Six hose fittings stick out of the right side of a staining instrument, and they get knocked when it is pushed along the bench. This part protects them. The fittings stand in a row at 30 mm pitch, which we take as the datum line. The first has a 10 mm thread and the other five 8 mm. Their barbs end 12.5 mm above the face on which their hexagons sit; the largest hexagon is 14 mm across flats. The threads are 9 mm long and go on through 1.5 mm of steel into nuts 3 mm thick. Two screw heads 5.5 mm wide lie 20 mm below the line. Reagents drip when hoses are changed: acid, buffer, ethanol. We order 400 a year.

The fittings need a rim round them that is higher than their barbs. I make a shallow tray with the fittings through its floor, so their own nuts clamp it to the wall and it needs no screws. The floor is 2.5 mm thick; with the steel and the nut that takes 7 of the 9 mm of thread. The barbs then end 15 mm from the wall, and the 16 mm rim stands 1 mm above them.

Polypropylene stands the reagents and moulds well at an even 2.5 mm. The sides slope 2° so that it leaves the tool. The rim is 32 mm high, which passes the screw heads below by just over 1 mm and leaves room round the hexagons. It is 264 mm long. The six holes have 0.4 mm over the threads.

The model, in build123d:

```python
"""Port guard."""

from math import radians, tan
from build123d import *

DRAFT = 1
STRIP_AT, STRIP_SIZE, STRIP_WALL = (105, 46), (264, 32, 16), 2.5
PORTS = [(STRIP_AT[0] + 30 * (k - 2.5), STRIP_AT[1]) for k in range(6)]  # overflow, waste, four reagents
PORT_THREADS = [10] + [8] * 5
CUT = Mode.SUBTRACT
XY = Plane.XY


def lean(height, angle=DRAFT):
    return abs(height) * tan(radians(angle))


def block(x0, x1, y0, y1, z0, z1, taper=0, r=0, mode=Mode.ADD, plane=XY):
    """A block that narrows by taper on its way from z0 to z1."""
    ends = []
    for z, less in ((z0, 0), (z1, lean(z1 - z0, taper))):
        with BuildSketch(plane.offset(z)) as s, Locations(((x0 + x1) / 2, (y0 + y1) / 2)):
            Rectangle(abs(x1 - x0) - 2 * less, abs(y1 - y0) - 2 * less)
            if r:
                fillet(s.vertices(), r - less)
        ends.append(s.sketch)
    loft(ends, ruled=True, mode=mode)


def pad(at, size, z0, z1, **how):
    block(at[0] - size[0] / 2, at[0] + size[0] / 2, at[1] - size[1] / 2, at[1] + size[1] / 2, z0, z1, **how)


def posts(spots, d, z0, z1, taper=0, mode=Mode.ADD, plane=XY):
    """Round posts that narrow by taper on their way from z0 to z1."""
    with Locations(*seats(plane, spots, z0, z1 < z0)):
        low = (Align.CENTER, Align.CENTER, Align.MIN)
        if taper:
            Cone(d / 2, d / 2 - lean(z1 - z0, taper), abs(z1 - z0), align=low, mode=mode)
        else:
            Cylinder(d / 2, abs(z1 - z0), align=low, mode=mode)


def holes(spots, d, z0, z1, plane=XY, taper=0):
    posts(spots, d, z0, z1, taper, CUT, plane)


def seats(plane, spots, z=0, flipped=False):
    return [plane.location * Pos(x, y, z) * Rot(180 * flipped, 0, 0) for x, y in spots]


length, width, height = STRIP_SIZE
with BuildPart() as p:
    pad((0, 0), (length, width), height, 0, taper=2, r=6)
    pad((0, 0), (length - 2 * STRIP_WALL, width - 2 * STRIP_WALL), height, STRIP_WALL, taper=2, r=3.5, mode=CUT)
    for (y, _), d in zip(PORTS, PORT_THREADS):
        holes([(y - STRIP_AT[0], 0)], d + 0.4, 0, STRIP_WALL)

result = p.part
```
